A keyed steering pinion hangs on a downward shaft and must stay up against the shaft's shoulder. Your part closes the lower end, held by one M6 socket screw in the shaft, tightened to about 4 kN.

From the shaft's axis: the pinion's bore is 20 mm across with a 0.5 mm chamfer, and its 6 mm wide keyway reaches out to 12.8 mm. The pinion's flat lower face extends to the tooth roots, 24 mm out. The shaft ends 2 mm inside the pinion. A turning gearbox housing comes within 32 mm of the axis. The teeth are straight and give no thrust. It is damp there. We need 150 a year.

Because the shaft stops 2 mm short, a plain disc clamps the pinion and never lands on the shaft.

The disc is 28 mm across. It covers the keyway, whose corners are 13.1 mm out, so the key cannot drop, and it bears on the pinion from 10.5 to 14 mm. It stays clear of the teeth and 18 mm from the gearbox.

Thickness follows from the screw. The disc spans from the screw head to that ring and bends across its 6.6 mm hole. At 4 kN and 4 mm thick this gives about 180 MPa. At 2 mm it would be four times that, and the disc would dish. It is drilled and parted off free-cutting bar, then zinc-plated against the damp.

CAD program (FreeCAD, mm):

```python
"""Pinion washer. Holds the pinion up against the shoulder of its shaft."""

import FreeCAD as App
import Part
from FreeCAD import Vector

CLEAR = {3: 3.4, 4: 4.5, 5: 5.5, 6: 6.6, 8: 9, 10: 11, 12: 13.5}
END_WASHER = (28, 4)

washer = Part.makeCylinder(END_WASHER[0] / 2, END_WASHER[1])
hole = Part.makeCylinder(CLEAR[6] / 2, END_WASHER[1] + 2, Vector(0, 0, -1))
washer = washer.cut(hole)

result = washer
Part.show(result)
```
